- An oud's neck: it carries the fingerboard and slides through the player's left hand.
- Datum: the centre of the body joint, level with the underside of the 2 mm top. The neck's flat face is flush with the top's surface.
- The nut line is 195 mm out. The face is 56 mm wide at the body and 38 mm at the nut.
- The body has a dovetail socket, open above: 18.1 mm wide at the joint, flaring 10 degrees a side, 25.5 mm long, 20 mm deep, corners 3.5 mm.
- The pegbox bears on a 45 degree scarf that starts at the nut line and undercuts the face. Its 14 mm wide tenon enters the face from 33 mm before the nut, with its back sloping down at 50 degrees.
- The strings pull 490 N, 3 to 5 mm above the face.
- 300 a year.

The hand wants a smooth half-round, and the strings want stiffness, so I use maple, routed from the back with a ball cutter. The back is half a cone, 28 mm in radius at the body and 19 mm at the nut. The face lies 2 mm above the cone's axis, which brings it flush with the top.

Just ahead of the notch the radius is about 20.5 mm. The strings pull some 13 mm from the middle of that section, which gives 6.4 N m and about 3 MPa of bending. Maple carries that easily, so the grip decides the size.

The dovetail is 25 mm long in a 25.5 mm socket, so the shoulder seats first and the joint closes tight. Its corners are rounded like the socket's. At the far end I cut the scarf, and a notch with 0.05 mm a side for glue round the pegbox's tenon.

The model, in FreeCAD:

```python
"""Neck. A half cone from the body joint at y = 0. Its dovetail drops into the block; its far end is scarfed, and notched for the pegbox's tenon."""

import math
import FreeCAD as App
import Part
from FreeCAD import Vector

BODY_L = 490
TOP_T = 2
BRIDGE_Y = 100
SCALE = 585
NUT_Y = BRIDGE_Y + SCALE
NECK_L, NECK_W, NUT_W, SCARF = NUT_Y - BODY_L, 56, 38, 45
DOVETAIL_W, DOVETAIL_L, DOVETAIL_H, DOVETAIL_FLANK, DOVETAIL_R = 18, 25, 20, 80, 3.5  # width at the shoulder, length, depth under the top
TENON_W = 14
GLUE_GAP = 0.05
SPINE_START, SPINE_HEADING = (-6.5, -13), -50  # where the pegbox's line of pegs starts, along and out from the nut line at the face, and its angle
BOX_BACK = 12
ROOT_STOCK = 1


def sin(degrees):
    return math.sin(math.radians(degrees))


def cos(degrees):
    return math.cos(math.radians(degrees))


def tan(degrees):
    return math.tan(math.radians(degrees))


def polygon_face(points):
    return Part.Face(Part.makePolygon(points + points[:1]))


def dovetail():
    """In plan, with a piece of its shoulder: the joint is y = 0, and the tail flares into the block."""
    root = DOVETAIL_W / 2
    tip = root + DOVETAIL_L / tan(DOVETAIL_FLANK)
    plan = polygon_face([Vector(x, y, 0) for x, y in [
        (-tip, -DOVETAIL_L), (tip, -DOVETAIL_L), (root, 0), (DOVETAIL_W, 0),
        (DOVETAIL_W, 3 * DOVETAIL_R), (-DOVETAIL_W, 3 * DOVETAIL_R), (-DOVETAIL_W, 0), (-root, 0),
    ]])
    tail = plan.extrude(Vector(0, 0, -DOVETAIL_H))
    corners = [
        e for e in tail.Edges
        if e.BoundBox.ZLength > DOVETAIL_H / 2 and abs(e.CenterOfMass.x) < DOVETAIL_W - 0.1
    ]
    return tail.makeFillet(DOVETAIL_R, corners)


def tenon_notch():
    """The pegbox's back, which runs on into the neck, bounds the notch."""
    back_x = SPINE_START[0] + BOX_BACK * sin(SPINE_HEADING)
    back_y = SPINE_START[1] - BOX_BACK * cos(SPINE_HEADING)
    root_x = back_x + (ROOT_STOCK - back_y) / tan(SPINE_HEADING)
    half_w = TENON_W / 2 + GLUE_GAP
    profile = polygon_face([
        Vector(-half_w, NECK_L + x, TOP_T + y)
        for x, y in [(back_x, back_y), (ROOT_STOCK, ROOT_STOCK), (root_x, ROOT_STOCK)]
    ])
    return profile.extrude(Vector(2 * half_w, 0, 0))


# Side view of the flat top and the scarf, deeper than the neck
side = polygon_face([
    Vector(-NECK_W, y, z)
    for y, z in [(0, TOP_T), (NECK_L, TOP_T), (NECK_L - NECK_W / tan(SCARF), TOP_T - NECK_W), (0, TOP_T - NECK_W)]
]).extrude(Vector(2 * NECK_W, 0, 0))

neck = polygon_face([
    Vector(0, 0, 0), Vector(0, 0, NECK_W / 2), Vector(0, NECK_L, NUT_W / 2), Vector(0, NECK_L, 0),
]).revolve(Vector(0, 0, 0), Vector(0, 1, 0), 360)
neck = neck.common(side).fuse(dovetail()).cut(tenon_notch()).removeSplitter()

result = neck
Part.show(result)
```
